The wide lid of a glove box swings on friction hinges along its top edge. This bar frames its right side and carries one of its handles.

Datum: mid-length (positive toward the lid's lower edge), the outer edge and the front face.
- Corner pieces are 437 mm apart. Their bonded legs are 16.7 x 8.7 mm, with 0.15 mm all round, and reach in 45 mm at the top and 22 mm at the bottom.
- The top corner brings in 7.5 N m of hinge torque, which bends the bar out of the lid's plane.
- A 3 mm pane in edging that seals at 7 mm: mid-plane 5 mm back, 12 mm of cover from 20 mm inward. The holders of its top and bottom edges cross that cover for 12 mm at each end.
- Handle on the front: M4 screws at +96 and +192 mm, 10 mm inward, entered from behind; heads 7.6 mm. Pull 70 N.
- Seal tape on the back, 13 to 20 mm inward.
- 100 a year.

Bending from the hinges is the main load. A 20 x 12 mm tube with 1.5 mm walls has a section modulus of 308 mm³ in that direction, without counting its lips. So 7500 / 308 = 24 MPa, well within extruded 6063-T6.

The hollow of 17 x 9 mm fits the corner legs. Two 12 mm lips make the 7 mm groove for the pane. I cut them back by 12 mm at each end, where the cross bars' lips pass.

Each handle screw goes through an 8.5 mm hole in the back and bears on the front wall round a 4.5 mm hole, so tightening does not crush the tube. The lower access hole ends at 196.25 mm and the corner leg at 196.5 mm; the handle can sit no lower. The seal tape bridges 1.25 mm of these holes. After sawing and drilling, the bar is anodised.

The part in CadQuery (millimetres):

```python
"""Lid right bar."""

import cadquery as cq

SLOPE_L = 490
CORE, LIP, DOOR_T, EDGE_R = 20, 12, 12, 1.5
WALL, GROOVE = 1.5, 7
HANDLE_LINE = 10
LID_SET = 13  # from the top of the box's sloping front, SLOPE_L long, down to the lid's top edge
LID_L = SLOPE_L - LID_SET
HANDLE_PITCH = 96
LID_HANDLE = 144
CLEAR_M4 = 4.5
HEAD_M4 = 8.5


def pairs(centres, pitch):
    return [c + side * pitch / 2 for c in centres for side in (-1, 1)]


def handle_holes(centre):
    """The screw heads pass through the back wall and bear on the front one."""
    ends = [(HANDLE_LINE, z) for z in pairs([centre], HANDLE_PITCH)]
    heads = (
        cq.Workplane("XZ", origin=(0, DOOR_T, 0))
        .pushPoints(ends)
        .circle(HEAD_M4 / 2)
        .extrude(2 * WALL)
    )
    screws = cq.Workplane("XZ").pushPoints(ends).circle(CLEAR_M4 / 2).extrude(-2 * WALL)
    return heads, screws


def lips(arm, length, depth=LIP):
    # the die rounds their tips to R0.4
    return (
        cq.Workplane("XY")
        .pushPoints([(arm + depth / 2, WALL / 2), (arm + depth / 2, WALL + GROOVE + WALL / 2)])
        .rect(depth, WALL)
        .extrude(length / 2, both=True)
    )


def door_core(length):
    hollow = (
        cq.Workplane("XY")
        .center(CORE / 2, DOOR_T / 2)
        .rect(CORE - 2 * WALL, DOOR_T - 2 * WALL)
        .extrude(length / 2, both=True)
    )
    return (
        cq.Workplane("XY")
        .box(CORE, DOOR_T, length, centered=(False, False, True))
        .edges("|Z and <X")
        .fillet(EDGE_R)
        .cut(hollow)
    )


side = LID_L
length = side - 2 * CORE
heads, screws = handle_holes(LID_HANDLE)

result = door_core(length).union(lips(CORE, length - 2 * LIP)).cut(heads).cut(screws)
```
